All keys of a hand-held remote control, behind one case. Datum: x from the case's middle, y from its lower end, heights from the circuit board.
- Twelve switches, their tops just below 2.25: at (±11, 153.5), (±11, 99), (0, 88.5) and (±11, 78.5), and a cross at (0, 124.5) with one in the centre and four 11 mm from it.
- The case's roof lies between 4.6 and 6.1. It has holes of 9.5 over the seven single switches and one of 31.5 over the cross.
- A case boss of 5.2 passes through at (0, 156). Another stands at (0, 64).
- Inside, the case is 40 wide.
- Keys stand 1 mm out of the case, return by themselves, and keep splashes off the board.
- Wet hands; 30,000 a year.

One silicone mat replaces nine caps and their springs and covers the board beneath them. It is 38 × 92 mm and 4.6 thick, so it fills the height between board and case and is held by them alone. A 5.8 mm hole lets the case's boss through.

Each key hangs in a web 0.5 thick and 2 mm wide (1.3 between the cross and its centre key), which bends under the finger and lifts the key again. Under every switch position a 3 mm pip ends at 2.25, just clear of the switch. The solid mat between the single keys rests on the board, at least 1.9 mm wide at the closest pair, so that a press on one key does not work its neighbour.

The cross is a ring, 31 outside and 16.6 inside, with four pips, and tilts toward the finger. A separate key of 14 sits in its middle. The single keys are 9 across, 0.25 clear of the case all round.

The mat is pressed in a two-part mould, with 2° of draft on the keys.

CAD program (build123d, mm):

```python
"""Remote keypad. Here z = 0 is the mat's top, under the case's roof; the board lies at z = -4.6."""

from build123d import *

CUT = Mode.SUBTRACT
DRAFT = 1  # degrees, on moulded walls
BOARD_T = 1.6
SMALL, USUAL, STRONG = 2.2, 2.9, 3.5  # thread-forming screws
BOSS = {SMALL: 5.2, USUAL: 6.4, STRONG: 7.6}


def both(x, y):
    """A point and its mirrored twin across x = 0."""
    return [(x, y), (-x, y)]


def turn(points, *angles):
    """The points, turned about the origin by each of the angles."""
    return [tuple(Vector(x, y).rotate(Axis.Z, a))[:2] for a in angles for x, y in points]


KEY_WEB, KEY_SPAN, KEY_SUNK, KEY_PIP = 0.5, 2, 1.2, 2.25  # each rubber key hangs in a thin web, its pip just clear of its switch
REMOTE_T = 13
REMOTE_WALL = 1.5
REMOTE_KEYS, REMOTE_KEY_D = both(11, 153.5) + both(11, 99) + [(0, 88.5)] + both(11, 78.5), 9
DIAL_Y, DIAL_D, DIAL_KEY_D, DIAL_REACH = 124.5, 31, 14, 11
REMOTE_SCREWS = [(0, 156), (0, 64), (0, 10)]
REMOTE_BOARD_Z = 5.3


def box(x0, x1, y0, y1, r=0, grow=0):
    with BuildSketch() as flat:
        with Locations(((x0 + x1) / 2, (y0 + y1) / 2)):
            Rectangle(abs(x1 - x0) + 2 * grow, abs(y1 - y0) + 2 * grow)
        if r:
            fillet(flat.vertices(), r)
    return flat.sketch


def discs(d, points=((0, 0),)):
    with BuildSketch() as flat:
        with Locations(*points):
            Circle(d / 2)
    return flat.sketch


def merged(*sketches, less=()):
    with BuildSketch() as flat:
        add(sketches)
        for sketch in less:
            add(sketch, mode=CUT)
    return flat.sketch


def shifted(points, by):
    return [(x + by[0], y + by[1]) for x, y in points]


def bar(sketch, z0, z1, draft=DRAFT, plane=Plane.XY):
    """The sketch extruded from z0 to z1, narrowing on the way by its draft."""
    with BuildPart() as solid:
        extrude(sketch, amount=abs(z1 - z0), dir=(0, 0, 1), taper=draft)
        if z1 < z0:
            mirror(about=Plane.XY, mode=Mode.REPLACE)
    return plane.offset(z0) * solid.part


def prism(sketch, z0, z1, draft=DRAFT, plane=Plane.XY):
    add(bar(sketch, z0, z1, draft, plane))


def pocket(sketch, z0, z1, draft=DRAFT, plane=Plane.XY):
    add(bar(sketch, z0, z1, draft, plane), mode=CUT)


CENTRE = [(0, 0)]
QUARTERS = (0, 90, 180, 270)


def keypad(mat, keys, rooms, switches, deep, high):
    """A silicone mat below z = 0 that stands on a board; each key hangs in a web across its room, with a pip over its switch."""
    with BuildPart() as pad:
        prism(mat, -deep, 0, 0)
        pocket(rooms, 0, -KEY_SUNK, 0)
        pocket(rooms, -deep, -KEY_SUNK - KEY_WEB, 0)
        prism(keys, -KEY_SUNK, high, 2)
        prism(discs(3, switches), -KEY_SUNK - KEY_WEB, KEY_PIP - deep, 5)
    return pad.part


def remote_keys(grow=0):
    dial = merged(discs(DIAL_D + grow, [(0, DIAL_Y)]), less=[] if grow else [discs(DIAL_KEY_D + 2.6, [(0, DIAL_Y)])])
    return merged(dial, discs(REMOTE_KEY_D + grow, REMOTE_KEYS), discs(DIAL_KEY_D, [(0, DIAL_Y)]))


def remote_switches():
    return REMOTE_KEYS + shifted(CENTRE + turn([(DIAL_REACH, 0)], *QUARTERS), (0, DIAL_Y))


mat = merged(box(-19, 19, 70, 162, 2), less=[discs(BOSS[SMALL] + 0.6, REMOTE_SCREWS)])

result = keypad(mat, remote_keys(), remote_keys(2 * KEY_SPAN), remote_switches(), REMOTE_T - REMOTE_WALL - REMOTE_BOARD_Z - BOARD_T, REMOTE_WALL + 1)
```
